The open end of a slider's 25 mm bore is closed by an inverted circlip. Behind it lie a soft wiper and the aluminium cover that holds it. The circlip reaches inward only to 21.2 diameter and has a gap in its ring, so it can't hold the wiper by itself. We want a piece between them that does.

The wiper's flange is 22 across and flush with the cover's end. Its lip, 20.1 outside at the root, stands 1 mm out of the flange toward the circlip and has to move freely. The cover is 24.96 across. Up to 240 N passes from cover to circlip. The piece is in plain view and gets splashed. There are two per slider, 6,000 a year.

A flat ring is enough. Its outside is 24.8, which drops into the 25 bore and covers the cover's end right up to the circlip. Its 20.4 hole clears the wiper's lip by 0.15 all round when centred, and by 0.03 at the tightest spot when washer and cover lie against opposite sides of the bore. Yet it laps the 22 flange by 0.8, or 0.68 at that worst, so the wiper can't creep out, even at the circlip's gap.

It's 1 mm thick, the height of the lip, so the lip is shielded and doesn't stand out beyond the washer. The 240 N goes almost straight through from the cover's rim to the circlip, as plain pressure with little bending.

I choose stainless 304 because the ring is splashed and visible, and needs no plating. At 6,000 a year it's stamped from strip and tumbled to take off the burr, which could otherwise nick the wiper.

The part in FreeCAD (millimetres):

```python
"""End washer."""

import FreeCAD as App
import Part
from FreeCAD import Vector

WASHER_OD, WASHER_ID, WASHER_T = 24.8, 20.4, 1
outer_d = WASHER_OD
inner_d = WASHER_ID
thickness = WASHER_T

ring = Part.makeCylinder(outer_d / 2, thickness)
bore = Part.makeCylinder(inner_d / 2, thickness + 2, Vector(0, 0, -1))

result = ring.cut(bore)
Part.show(result)
```
